Floor plate of a 1.2 m tall hospital robot; low weight steadies it. Datum: centre, front −y, angles from front toward +x. Damp floors; hands reach underneath. 300 yearly.
- Shell: inner radius 253.
- Casters below: M6 (±100±36.5,±160±22.5); 420 N each, 22 off-axis.
- Both sides, axle 3.5 below underside, travel −12/+7: tyre Ø165×45 at x=200; hub Ø141 from x=170, Ø50 to x=233; brake Ø100, x=155–172; carrier 56 wide, x=125–155; cable x=106.
- Posts above, M6: (±140,±60), rear pair adjustable; r=239.8 at ±58°,±122°, with Ø3 pins 7.5 outward, 6.5 toward +angle.
- M5: (±110,−70),(±110,80),(±35,−125),(±35,119.5).
- M4: (102±25,160),(150±25,−118),(±60±14,226),(−124±14,±195).
- M3: (±57,168±35),(±12,−236).
- M12 sensors: r=236 at ±50°,±130°,180°.
- Hoses: Ø13.5 (108,48); Ø20 (−137,109).
- Grommet Ø18: r=233, 28°.
- Edge leads: −45°,−135°.

Nearly everything here is a hole in a flat disc, so I laser cut the outline and the larger openings from steel plate. A laser can't cleanly cut the 2.5 mm core of an M3 thread through 10 mm, so all holes under 10 mm are drilled in a jig, then tapped or countersunk where needed. Steel also puts about 13 kg where a tall robot needs it; aluminium would give a third of that.

The radius is 252, 1 mm inside the shell. The wheel openings leave a bridge 200 mm wide between them. With 840 N on the two front casters, the stress there is 840 × 182 / (200 × 10² / 6) = 46 MPa, so strength doesn't set the 10 mm. Weight does, and it gives M6 threads 1.7 diameters of depth.

Each opening follows tyre, brake, carrier and cable in steps, 3.5 mm clear of the tyre front and back, with 4 mm corner radii. A rim about 10 mm wide survives outside the tyre.

The front guide posts and the deck posts are centred by countersunk screws from below. The rear guide posts get plain 6.6 mm holes, so that they can shift into line. Edges are chamfered 0.5 for the hands, and the plate is powder coated with its threads and pin holes masked. In a 3.2 mm pin hole, 0.08 mm of powder a side would leave the Ø3 pins almost no play.

CAD program (build123d, mm):

```python
"""Base plate."""

import math
from build123d import *

UP = (0, 0, 1)
DOWN = (0, 0, -1)
CLEAR = {3: 3.4, 4: 4.5, 5: 5.5, 6: 6.6}
SUNK_HEAD = {3: 6.72, 4: 8.96, 6: 13.44}  # ISO 10642


def polar(r, angle):
    """A place in plan, the angle counted from straight ahead toward +x."""
    return r * math.sin(math.radians(angle)), -r * math.cos(math.radians(angle))


def corners(x, y, about=(0, 0)):
    return [(about[0] + i * x, about[1] + j * y) for j in (-1, 1) for i in (-1, 1)]


def moved(places, by):
    return [(x + by[0], y + by[1]) for x, y in places]


POST_ANGLES = (-58, 58, 122, 238)
TOUCH_LEADS = (-45, 225)
PLATE_R, PLATE_Z, PLATE_T = 252, 86, 10
PLATE_TOP = PLATE_Z + PLATE_T
EDGE_BREAK = 0.5  # a hand reaches the plate's edges from below
POST_R = 242.8
POST_INSET = 3
POST_SCREWS = [polar(POST_R - POST_INSET, a) for a in POST_ANGLES]
LEAK_AT = (108, 48)
SPILL_AT = (-137, 109)
PIN_HOLE = 3.2
POST_PIN = (6.5, -4.5)
CLIFF_R = 236
CLIFF_HOLE = 12.5
CLIFFS = [polar(CLIFF_R, a) for a in (-50, 50, 130, 180, 230)]  # 80 or more from a caster's axis; its wheels sweep 59
FRONT_CLIFF_HOLES = [(-12, 0), (12, 0)]
CLIFF_RISER, RISER_HOLE = polar(233, 28), 18
LEAD_WAY = 22
DRUM_SOCKETS = [(-124, -195), (-124, 195)]
SOCKET_HOLES = [(-14, 0), (14, 0)]
CASTERS = corners(100, 160)
CASTER_HOLES = corners(36.5, 22.5)
CASTER_SCREWS = [(x + u, y + v) for x, y in CASTERS for u, v in CASTER_HOLES]
WHEEL_X = 200
WHEEL_R = 82.5
TREAD = 45
FLATS_END = -42
BRAKE_D = 100
ANCHOR_T = 3
ANCHOR_Z = FLATS_END - ANCHOR_T
CARRIER_W = 30
CARRIER_STEM = 56
CARRIER_X = WHEEL_X + ANCHOR_Z - CARRIER_W / 2
GUIDE_Y = 60
GUIDES = corners(CARRIER_X, GUIDE_Y)
SET_GUIDES, FREE_GUIDES = GUIDES[:2], GUIDES[2:]  # a rear post finds its place by the carrier before its screws are tightened
BATTERY = (190, 210, 126)
BATTERY_Y = -5
STRAP_YS = (-70, 80)
STRAP_HOLE_X = 110
FOAM_SET = 4.5
CHOCK_HOLES = [(-35, 15), (35, 15)]
POWER_AT = (0, 168)
POWER_HOLES = corners(57, 35)
CONTACTOR_AT, FUSE_AT, FOOT_HOLES = (102, 160), (150, -118), [(-25, 0), (25, 0)]
CONTACT_XS = (-60, 60)
BLOCK_Y = 226
BLOCK_HOLES = [(-14, 0), (14, 0)]
HOSE_D = 13.5
WIDE_HOSE = (20, 15)


def at(x, y, z, way=UP):
    return Location(Plane(origin=(x, y, z), z_dir=way))


CHOCKS = [Pos(0, BATTERY_Y, PLATE_TOP) * Rot(0, 0, a) * Pos(0, BATTERY[1] / 2 + gap, 0) for a, gap in ((0, FOAM_SET), (180, 0))]  # a pad on the rear one presses the battery against the front one
DECK_POSTS = [Rot(0, 0, a) * Pos(0, -POST_R, PLATE_TOP) for a in POST_ANGLES]


def in_plan(frames, places):
    return [tuple((frame * Pos(*place)).position)[:2] for frame in frames for place in places]


STRAP_SCREWS = [(s * STRAP_HOLE_X, y) for y in STRAP_YS for s in (-1, 1)]
CHOCK_SCREWS = in_plan(CHOCKS, CHOCK_HOLES)
FOOT_SCREWS = moved(FOOT_HOLES, CONTACTOR_AT) + moved(FOOT_HOLES, FUSE_AT)
BLOCK_SCREWS = [p for x in CONTACT_XS for p in moved(BLOCK_HOLES, (x, BLOCK_Y))]
POST_PINS = in_plan(DECK_POSTS, [POST_PIN])
SOCKET_SCREWS = [p for socket in DRUM_SOCKETS for p in moved(SOCKET_HOLES, socket)]
POWER_SCREWS, CLIFF_SCREWS = moved(POWER_HOLES, POWER_AT), moved(FRONT_CLIFF_HOLES, (0, -CLIFF_R))
PLATE_TAPS = {6: CASTER_SCREWS, 5: STRAP_SCREWS + CHOCK_SCREWS, 4: FOOT_SCREWS + BLOCK_SCREWS + SOCKET_SCREWS, 3: POWER_SCREWS + CLIFF_SCREWS}
PLATE_DRILLS = {CLEAR[6]: FREE_GUIDES, PIN_HOLE: POST_PINS, CLIFF_HOLE: CLIFFS}


def plate(plan, t, taps, drills, sunk_above=(), sunk_below=(), broken=False):
    """A flat plate on z = 0 with its tapped and plain holes and its seats for M6 countersunk screws."""
    with BuildPart() as part:
        extrude(plan, t)
        for d, places in drills.items():
            with Locations(*places):
                Hole(d / 2)
        if broken:
            chamfer(part.faces().filter_by(Plane.XY).edges(), EDGE_BREAK)
        for size, places in taps.items():
            with Locations(*places):
                Hole(size / 2)
        with Locations(*[at(x, y, t) for x, y in sunk_above], *[at(x, y, 0, DOWN) for x, y in sunk_below]):
            CounterSinkHole(CLEAR[6] / 2, SUNK_HEAD[6] / 2, t, 90)
    return part.part


with BuildSketch() as well:
    with Locations((WHEEL_X - 3, 0)):
        Rectangle(TREAD + 15, 2 * WHEEL_R + 7)
    with Locations((WHEEL_X - 20.5, 0)):
        Rectangle(115, CARRIER_STEM + 6)
    with Locations((WHEEL_X + ANCHOR_Z - 5, 0)):
        Rectangle(TREAD, BRAKE_D + 6, align=(Align.MIN, Align.CENTER))
    with Locations((CARRIER_X - 20, 0)):
        Rectangle(40, 20)  # the motor's cable rises here
    fillet(well.vertices(), 4)
with BuildSketch() as plan:
    Circle(PLATE_R)
    with Locations(*[polar(PLATE_R, a) for a in TOUCH_LEADS]):
        Circle(LEAD_WAY / 2, mode=Mode.SUBTRACT)
    fillet([v for v in plan.vertices() if v.X < 0], 3)
    add([well.sketch, well.sketch.rotate(Axis.Z, 180)], mode=Mode.SUBTRACT)
    for place, d in ((LEAK_AT, HOSE_D), (SPILL_AT, WIDE_HOSE[0])):
        with Locations(place):
            Circle(d / 2 + 1, mode=Mode.SUBTRACT)
    with Locations(CLIFF_RISER):
        Circle(RISER_HOLE / 2, mode=Mode.SUBTRACT)

result = plate(plan.sketch, PLATE_T, PLATE_TAPS, PLATE_DRILLS, sunk_below=SET_GUIDES + POST_SCREWS, broken=True)
```
